- Job: cover the light on one arm of a toy quadcopter and spread four LEDs into one bright bar, seen from below and from the side.
- Datum: upper face of the LED board (68 x 9 x 1 mm), at the middle of the opening.
- Opening in the arm's shell: 50.1 x 19.3 mm at the datum, narrowing outward at 1 degree a side, with round ends, long side along the arm. The lens goes in from inside.
- The shell's outside lies about 12 mm above the datum at the middle and falls outboard at about 9 degrees.
- Two 4 mm bosses on the centre line, 28.3 mm either side of the middle, end 1.8 mm above the datum. Screws of 1.7 mm come up through the board into them.
- Height: up to 20 mm above the board.
- Load: a thumb pressing 30 N on the crown, toward the board.
- Outdoors, dry. 400,000 a year.

A thumb load on a clear part points to polycarbonate rather than a brittle clear plastic. It is injection moulded between a polished cavity and a core.

The body is 49.8 x 19 mm, which leaves 0.15 mm all round in the opening. Its crown is a barrel of 12 mm radius on an axis tilted 9 degrees, so it follows the arm. The wall is 1.3 mm. Seven shallow flutes run along the outside, and prisms 0.4 mm deep at about 2.4 mm pitch run across the inside. Together they break up the four LED points in both directions.

A tab at each end, 6.4 mm wide and 1.8 mm thick, fills the gap between board and boss, so one screw holds lens and board. Under 30 N each tab carries 15 N at 3.4 mm: 51 N mm on a section of 3.5 mm³, about 15 MPa. The gate sits on the outer tab, out of sight.

The part in build123d (millimetres):

```python
"""Lens, drawn in its place on an arm along +x. The origin is the middle of the craft; the middle of the opening, on the board's upper face, is at (115.7, 0, 61). +z points from the board to the crown, which is down in flight."""

import math
from build123d import *

DRAFT = 1
SMALL_CLEAR_D = 2
LENS_R, LENS, LENS_BASE_Z = 115.7, (49.8, 19), 61
LENS_AXIS_Z, LENS_TILT, LENS_CROWN_R, LENS_SWEEP_R = 65.7, 9, 12, 92
LENS_WALL, LENS_FLUTES, LENS_FLUTE_STEP, LENS_PRISM_PITCH = 1.3, 7, 13, 2.4
LIGHT_SCREWS, LENS_TAB_T, LENS_TAB_W = (87.4, 144), 1.8, 6.4


def lens_outline(grow, top_z, base_z=LENS_BASE_Z):
    with BuildPart() as outline:
        with BuildSketch(Plane.XY.offset(base_z)):
            with Locations((LENS_R, 0)):
                SlotOverall(LENS[0] + 2 * grow, LENS[1] + 2 * grow)
        extrude(amount=top_z - base_z, taper=DRAFT)
    return outline.part


def lens_dome(wall):
    """The barrel of the lens on its tilted axis, with all that lies under it. Flutes run along the outside and prisms across the inside."""
    half, centre = LENS[0] / 2 + 2, LENS_CROWN_R - LENS_SWEEP_R
    radius = lambda x: centre + math.sqrt((LENS_SWEEP_R - wall) ** 2 - x * x)
    with BuildPart() as dome:
        with BuildSketch():
            with BuildLine():
                if wall:
                    count = round(4 * half / LENS_PRISM_PITCH)
                    Polyline(*((x := -half + 2 * half * k / count, radius(x) - 0.4 * (k % 2)) for k in range(count + 1)))
                    ends = radius(half), radius(half) - 0.4 * (count % 2)
                else:
                    ThreePointArc((-half, radius(half)), (0, radius(0)), (half, radius(half)))
                    ends = radius(half), radius(half)
                Polyline((-half, ends[0]), (-half, 0), (half, 0), (half, ends[1]))
            make_face()
        revolve(axis=Axis.X, revolution_arc=180)
        if not wall:
            flute = Solid.make_torus(LENS_SWEEP_R + 0.95, 1.2, Plane((0, 0, centre), x_dir=(0, 0.001, 1), z_dir=(0, 1, -0.001)))
            flute = flute & Solid.make_box(2 * half + 2, 10, 20, Plane((-half - 1, -5, 0)))
            add([flute.rotate(Axis.X, (k - LENS_FLUTES // 2) * LENS_FLUTE_STEP) for k in range(LENS_FLUTES)], mode=Mode.SUBTRACT)
        Box(2 * half, 30, 15, align=(Align.CENTER, Align.CENTER, Align.MAX))
    return dome.part.moved(Location((LENS_R, 0, LENS_AXIS_Z), (0, LENS_TILT, 0)))


def lens_body(wall):
    with BuildPart() as body:
        add(lens_outline(-wall, 82))
        add(lens_dome(wall), mode=Mode.INTERSECT)
    return body.part


def lens_form():
    """The lens's outside, with a tab at each end."""
    with BuildPart() as form:
        add(lens_body(0))
        with BuildSketch(Plane.XY.offset(LENS_BASE_Z)):
            with Locations((LENS_R, 0)):
                SlotCenterToCenter(LIGHT_SCREWS[1] - LIGHT_SCREWS[0], LENS_TAB_W)
            with Locations(*((r, 0) for r in LIGHT_SCREWS)):
                Circle(SMALL_CLEAR_D / 2, mode=Mode.SUBTRACT)
        extrude(amount=LENS_TAB_T)
    return form.part


with BuildPart() as lens:
    add(lens_form())
    add(lens_body(LENS_WALL), mode=Mode.SUBTRACT)

result = lens.part
```
